Four equal drawers sit one above another in the middle of a kitchen counter, 1,200 boxes a year, each carrying 10 kg of cutlery and tools that hands reach into daily. The bay is 360 mm wide and each box passes an opening 138 mm high; on each side runs a 450 mm ball slide that needs 12.7 to 13.5 mm of width and is fixed by two 4 mm rivets 352 mm apart, centred on the box's length, at its mid-height. A separate front panel is screwed on from inside with four 3.5 mm screws, 310 mm apart across and 70 mm apart in height, must be adjustable by 1.5 mm each way, and has a handle whose two screws, 96 mm apart at mid-height, must stay within reach.

Width comes from the slides: 360 less 13.1 mm on each side gives 333.8 mm, in the middle of what they accept. The length matches their 450 mm. Walls 110 mm high leave 14 mm below in the opening; their folded edges rise another 2.4 mm, which leaves 11.6 mm above.

The box is one piece of 1.2 mm 5052 aluminium, laser-cut and folded. Plywood sides would take more of the width. Raw sheet edges would cut hands, so all four top edges are folded back inside by 8 mm.

Tabs 20 mm wide on the side walls lap over both end walls. Four rivets close the rear corners. At the front, the panel's own screws pass through tab and wall, so they close the box as well. Their holes are 6.5 mm wide, which gives the 1.5 mm of setting each way. Two 12 mm holes let a screwdriver reach the handle's screws.

The part in CadQuery (millimetres):

```python
"""Drawer box. Tabs of the sides lap over both end walls; wide holes at -y let the drawer front be set true."""

import cadquery as cq

SIDES = (-1, 1)
HINGE_MULLION_X = 200
TUBE_WIDTH = 40
RIVET_HOLE = 3.3
LARGE_RIVET_HOLE = 4.2
FITTING = 3  # sets how deep drill() cuts
FLOAT_HOLE = 6.5
SHEET, BEND_RADIUS, RELIEF = 1.2, 1.2, 1.5
BOX_HEIGHT, BOX_TAB, BOX_LAP, BOX_HOLES, ACCESS_HOLE, HEM = 110, 20, 0.04, (-35, 35), 12, 8
SLIDE_LENGTH = 450
SLIDE_GAP = 13.1
SLIDE_PITCH = 352
FRONT_WIDTH = 364
FIXING_LINE = 27
HANDLE_CENTRES = 96
DRAWER_BAY = 2 * HINGE_MULLION_X - TUBE_WIDTH
BOX_WIDTH = DRAWER_BAY - 2 * SLIDE_GAP
BEND = BEND_RADIUS + SHEET


def drill(plane, origin, spots, diameter=RIVET_HOLE):
    """Holes through the one wall at each spot."""
    return (
        cq.Workplane(plane, origin=origin)
        .pushPoints(spots)
        .circle(diameter / 2)
        .extrude(1.25 * FITTING, both=True)
    )


def pair(pitch, middle=0):
    return [middle + side * pitch / 2 for side in SIDES]


def channel(length, width, height):
    """A U along x."""
    hollow = (
        cq.Workplane("XY")
        .box(length, width - 2 * SHEET, height, centered=(True, True, False))
        .edges("|X and <Z")
        .fillet(BEND_RADIUS)
        .translate((0, 0, SHEET))
    )
    return (
        cq.Workplane("XY")
        .box(length, width, height, centered=(True, True, False))
        .edges("|X and <Z")
        .fillet(BEND)
        .cut(hollow)
    )


def hemmed_channel(length, width, height):
    """A U whose edges are folded back inside, so that they can't cut a hand."""
    edge = width / 2
    hem = (
        cq.Workplane("YZ")
        .moveTo(edge, height)
        .threePointArc((edge - BEND, height + BEND), (edge - 2 * BEND, height))
        .vLine(-HEM)
        .hLine(SHEET)
        .vLine(HEM)
        .threePointArc((edge - BEND, height + BEND_RADIUS), (edge - SHEET, height))
        .close()
        .extrude(length / 2, both=True)
    )
    return channel(length, width, height).union(hem).union(hem.mirror("XZ"))


inside, corner = SLIDE_LENGTH - 2 * (SHEET + BOX_LAP), BEND + 2 * RELIEF
tabs = (
    channel(BOX_HEIGHT - corner, SLIDE_LENGTH, BOX_TAB)
    .rotate((0, 0, 0), (0, 1, 0), -90)
    .translate((BOX_WIDTH / 2, 0, (BOX_HEIGHT + corner) / 2))
)
box = (
    hemmed_channel(BOX_WIDTH - 2 * corner, inside, BOX_HEIGHT)
    .union(hemmed_channel(inside - 2 * corner, BOX_WIDTH, BOX_HEIGHT).rotate((0, 0, 0), (0, 0, 1), 90))
    .union(tabs)
    .union(tabs.mirror("YZ"))
)

middle = BOX_HEIGHT / 2
fixings = [(x, z) for x in pair(FRONT_WIDTH - 2 * FIXING_LINE) for z in BOX_HOLES]
for y, hole in zip(pair(inside), (FLOAT_HOLE, RIVET_HOLE)):
    box = box.cut(drill("XZ", (0, y, middle), fixings, hole))
handle = [(x, 0) for x in pair(HANDLE_CENTRES)]
box = box.cut(drill("XZ", (0, -inside / 2, middle), handle, ACCESS_HOLE))
for x in pair(BOX_WIDTH):
    box = box.cut(drill("YZ", (x, 0, middle), [(y, 0) for y in pair(SLIDE_PITCH)], LARGE_RIVET_HOLE))

result = box
```
